In this micro servo the second gear idles on the tail of the output shaft, to save an axis. This is its pinion. Heights are from the case's underside.

- Axle: hardened steel, Ø2.35, greased, for up to 1,460 rpm. It ends upward in a 0.15 mm fillet under the output wheel, at 20.4.
- Below it lies a hardened shim, Ø3.5, top at 17.45, which must take its thrust.
- It drives a 33-tooth wheel at 2.75:1: module 0.3, 25°, shift −1.55, from 18.95 to 20.25, axis 6.4 mm away.
- It carries a separate 37-tooth wheel from 18.2 to 18.8, which brings in 0.09 N·m in a stall.
- On that same neighbouring axis a Ø8.05 wheel turns from 17.35 to 18.05 and must be cleared.
- Tooth load in a stall: about 51 N. Quantity: 3,000 a year.

The axle is thick for so small a pinion, so the metal between bore and teeth decides the tooth form. The ratio gives 12 teeth. Unshifted, their root circle would be 2.85 mm and leave 0.24 mm over a 2.38 mm bore. A shift of +0.55 raises the root to 3.18 mm and the rim to 0.4. That is still less than the tooth's depth, so I want a tough core under hard flanks: 16MnCr5, turned, hobbed and case-hardened.

Over the lowest 0.6 mm the teeth are turned down to 4.0 mm, to enter a matching hole in the 37-tooth wheel; the full teeth above locate it.

Below the teeth a plain hub, 3.1 mm in diameter and 0.7 long, reaches down to the shim. It passes the neighbouring wheel with 0.8 mm to spare and stops 0.05 mm above the shim. A 0.15 mm chamfer at the top of the bore clears the axle's fillet.

The model, in CadQuery:

```python
"""Second pinion. Its hub reaches down past the neighbouring 8.05 mm wheel and stands on the thrust shim.
z = 0 is the underside of the teeth, 18.2 above the case's underside; the hub lies below it."""

import math
import cadquery as cq

FINE_LEAD_IN = 0.15  # chamfer at the seat; the fine one where the wall or the seat is too small for more


class Bearing:
    def __init__(self, bore, outside, width, wall, low):
        self.bore = bore
        self.outside = outside
        self.width = width
        self.wall = wall  # of each ring
        self.low = low  # level of its lower face

    @property
    def high(self):
        return self.low + self.width


LOWER_BEARING = Bearing(2, 7, 2.5, 0.8, 14.65)
SHIM_T = 0.3


class Gear:
    def __init__(self, teeth, shift, tip, low, high, backlash=0.01):
        self.teeth = teeth
        self.shift = shift
        self.tip = tip  # outside diameter
        self.low = low  # levels of its two faces
        self.high = high
        self.backlash = backlash  # comes off each tooth's thickness

    @property
    def root(self):
        return MODULE * (self.teeth - 2.5 + 2 * self.shift)

    @property
    def width(self):
        return self.high - self.low


MODULE, PRESSURE_ANGLE = 0.3, 25
SECOND_WHEEL = Gear(37, -1.45, 10.64, 18.2, 18.8)
SECOND_PINION = Gear(12, 0.55, 4.45, 18.2, 20.35)
STUB_HEIGHT = 0.4
STUB_LEAD_IN = 0.1
END_PLAY = 0.05
TAIL_BORE = 2.38
SECOND_HUB_D = 3.1
TAIL_SHOULDER = LOWER_BEARING.high + SHIM_T + END_PLAY
SECOND_HUB_L = SECOND_PINION.low - TAIL_SHOULDER


def polar(radius, angle):
    return radius * math.cos(angle), radius * math.sin(angle)


def half_tooth(gear, radius):
    """Half the angle that a hobbed tooth takes up at this radius: the fillet that the hob's corner leaves, and the involute above it."""
    involute = lambda a: math.tan(a) - a
    alpha, pitch, root = math.radians(PRESSURE_ANGLE), MODULE * gear.teeth / 2, gear.root / 2
    roll = math.sqrt(max(radius ** 2 - root ** 2, 0))
    if roll * math.tan(alpha) < pitch - root:
        corner = MODULE * (math.pi / 4 - 1.25 * math.tan(alpha)) + gear.backlash / 2
        return math.pi / gear.teeth + (roll - corner) / pitch - math.atan(roll / root)
    thickness = MODULE * (math.pi / 2 + 2 * gear.shift * math.tan(alpha)) - gear.backlash
    return thickness / (2 * pitch) + involute(alpha) - involute(math.acos(pitch * math.cos(alpha) / radius))


def gear_outline(gear):
    """Hobbed teeth, the first on +x."""
    root, tip = gear.root / 2, gear.tip / 2
    radii = [root + (tip - root) * (k / 8) ** 2 for k in range(9)]
    step = 2 * math.pi / gear.teeth
    outline = cq.Workplane("XY").moveTo(*polar(root, -half_tooth(gear, root)))
    for k in range(gear.teeth):
        rise, fall = ([polar(r, k * step + side * half_tooth(gear, r)) for r in radii] for side in (-1, 1))
        outline = (
            outline
            .spline(rise[1:], includeCurrent=True)
            .threePointArc(polar(tip, k * step), fall[-1])
            .spline(fall[-2::-1], includeCurrent=True)
            .threePointArc(polar(root, (k + 0.5) * step), polar(root, (k + 1) * step - half_tooth(gear, root)))
        )
    return outline.close()


def stub_d(pinion):
    """A pinion's teeth are turned down to this diameter where they carry its wheel."""
    return round(pinion.root + 2 * STUB_HEIGHT, 1)


def pinion(gear, bore, carries):
    stub = stub_d(gear) / 2
    turned_off = (
        cq.Workplane("XZ")
        .polyline([(stub - STUB_LEAD_IN, 0), (gear.tip, 0), (gear.tip, carries.width), (stub, carries.width), (stub, STUB_LEAD_IN)])
        .close()
        .revolve(360, (0, 0), (0, 1))
    )
    return (
        gear_outline(gear)
        .moveTo(0, 0)
        .circle(bore / 2)
        .extrude(gear.width)
        .faces(">Z")
        .edges(cq.selectors.RadiusNthSelector(0))
        .chamfer(FINE_LEAD_IN)
        .cut(turned_off)
    )


hub = cq.Workplane("XY").circle(SECOND_HUB_D / 2).circle(TAIL_BORE / 2).extrude(-SECOND_HUB_L)

result = pinion(SECOND_PINION, TAIL_BORE, SECOND_WHEEL).union(hub)
```
